- Closes the open top of a well in a robot arm's shoulder housing and keeps dust and fingers out.
- The well is 56 mm across, in aluminium, and is there so that screws at its bottom can be driven.
- Datum: the housing's top face. The plug should lie level with it; the first 25 mm below are free.
- It must not rattle or work loose as the arm swings.
- It comes out only when those screws are undone. The shoulder drive is then removed already, and the plug can be reached from below.
- Quantity: one a year.

A press fit holds the plug without screws or glue and leaves a clean top. The plug is turned like a shallow cup: a 2 mm top with a 2 mm skirt, 8 mm high in all.

The skirt is 56.08 mm across, 0.08 mm over the well. If the housing did not give at all, that would strain the skirt by 0.14 %, about 100 MPa, well inside what 6061-T6 takes. Plug and housing are both aluminium, so warmth does not change the grip.

There is no pulling hole, because the plug can be pushed out from below. A small chamfer on the skirt's edge leads it in.

CAD program (build123d, mm):

```python
"""Shoulder plug."""

from functools import cache
from types import SimpleNamespace as Sizes
from build123d import *

TURRET = Sizes(z=1066, top=1250, near=-42, far=32, ledge=44, blend=8, well=56, floor=14, cap=112, cap_t=13, cap_wall=4, cap_pcd=100, ports=[(31, 0), (-14, -30), (-16, 33)])
DRIVEN = 0.08
PROFILES = []


def outline(*points, on=Plane.XY):
    """A closed outline; a third number rounds that corner."""
    with BuildSketch(on) as sketch:
        Polygon(*[p[:2] for p in points], align=None)
        for x, y, *radius in points:
            if radius and radius[0]:
                fillet(sketch.vertices().sort_by_distance((x, y, 0))[0], radius[0])
    return sketch.sketch


def half_section(*points, edge=0.5, sharp=None):
    """(diameter, z) round a turned piece; every outside corner gets a lead-in chamfer, but for the one at the height sharp."""
    corners = [Vector(d / 2, z) for d, z in points]
    turn = sum(a.cross(b).Z for a, b in zip(corners, corners[1:] + corners[:1]))
    path = []
    for before, here, after in zip(corners[-1:] + corners[:-1], corners, corners[1:] + corners[:1]):
        a, b = here - before, after - here
        if edge and here.X > 0 and here.Y != sharp and a.cross(b).Z * turn > 0 and abs(a.dot(b)) < 1e-6 and min(a.length, b.length) > 2.1 * edge:
            path += [here - a.normalized() * edge, here + b.normalized() * edge]
        else:
            path.append(here)
    PROFILES.append([(p.X, p.Y) for p in path])
    return outline(*PROFILES[-1], on=Plane.XZ)


@cache
def make_shoulder_plug():
    """Closes the well over its screws. z = 0 is the skirt's lower edge; the housing's top face lies at z = 8."""
    with BuildPart() as part:
        revolve(half_section((0, 6), (TURRET.well - 4, 6), (TURRET.well - 4, 0), (TURRET.well + DRIVEN, 0), (TURRET.well + DRIVEN, 8), (0, 8)), Axis.Z)
    return part.part


result = make_shoulder_plug()
```
